- Closes the rear end of a low robot carrier and carries its charging points.
- Datum: centre line, ground, and the rear face of a steel lip that stands from 62 to 118 high. The lip has two 4.5 mm holes at ±50, 84.
- Room: side skirts leave 374 mm between them; the deck above ends at 258.
- A laser scanner behind it looks out level at height 150, over the full width that can be had.
- Two copper charging plates, 70 x 30 mm, lie on its outside at ±60, 205. Each has a 14 mm shoulder that passes through.
- A charging socket with a 22 mm thread sits between them at 0, 205; its body is 20 deep behind the cover's face.
- A rubber contact strip, 350 x 24 mm, lies across the outside at 89. Its lead passes through at 0, 84.
- Bumps at walking pace; washed floors. 100 a year.

The cover is a shallow pan with several openings. Vacuum forming in 3 mm ABS gives it from one cheap mould, and a router cuts the openings, so they can move without a new mould.

The pan is 372 mm wide, 1 mm clear of each skirt, and runs from 50 to 258 high. Its 28 mm depth leaves 25 mm inside, enough for the socket's 20 mm body. The sides have 3° of draft, and the outer edge is rounded 14 mm.

The scanner's window is 336 x 36 mm, centred on its beam. The charging plates' holes are 14.5 mm, so the copper shoulder passes through and the nut clamps copper, not plastic. The socket has a 22.5 mm hole, and the strip's lead a 6 mm one.

No screws show: two threaded collars bonded inside take M4 screws through the lip's holes.

The part in CadQuery (millimetres):

```python
"""Tail cover, drawn lying on its rim: x runs from the centre line, y is the height over the ground, z runs rearward from the lip's rear face."""

import cadquery as cq

SKIN = 3
DRAFT = 3
GLUE_LINE = 0.1
BUMPER_DEPTH = 28
STUD_AT = (100, 84)
TAIL_OUTLINE, TAIL_WINDOW, TAIL_WINDOW_Z = ((-186, 50), (186, 50), (186, 258), (-186, 258)), (336, 36), 150
CHARGE_SHOULDER = (14, 3.5)
CHARGE_AT = (60, 205)
CORNER_SOCKET = (22, -16, -8)


def outline(points, radius, inset=0):
    """A rectangle with round corners, drawn in by inset."""
    (x0, y0), (x1, y1) = points[0], points[2]
    return (
        cq.Sketch()
        .push([((x0 + x1) / 2, (y0 + y1) / 2)])
        .rect(x1 - x0 - 2 * inset, y1 - y0 - 2 * inset)
        .reset()
        .vertices()
        .fillet(radius - inset)
        .reset()
    )


def dish(points, radius, depth, edge, inset=0):
    """The solid under a formed cover whose rim lies on z = 0; inset gives its inside."""
    return (
        cq.Workplane("XY")
        .placeSketch(outline(points, radius, inset))
        .extrude(depth - inset, taper=DRAFT)
        .faces(">Z")
        .edges()
        .fillet(edge - inset)
    )


def pair(x, z):
    return [(-x, z), (x, z)]


def tail_body(inset=0):
    return dish(TAIL_OUTLINE, 20, BUMPER_DEPTH, 14, inset)


openings = (
    cq.Sketch()
    .push([(0, TAIL_WINDOW_Z)])
    .rect(*TAIL_WINDOW)  # the rear scanner looks through here
    .reset()
    .vertices()
    .fillet(8)
    .reset()
    .push(pair(*CHARGE_AT))
    .circle(CHARGE_SHOULDER[0] / 2 + 0.25)
    .reset()
    .push([(0, CHARGE_AT[1])])
    .circle(CORNER_SOCKET[0] / 2 + 0.25)
    .reset()
    .push([(0, STUD_AT[1])])
    .circle(3)  # the contact strip's lead
    .reset()
)

glue = cq.Workplane("XY", origin=(0, TAIL_WINDOW_Z, GLUE_LINE)).rect(500, 500).extrude(-1)

tail = (
    tail_body()
    .cut(tail_body(SKIN))
    .cut(glue)
    .cut(cq.Workplane("XY").placeSketch(openings).extrude(BUMPER_DEPTH))
)

result = tail
```
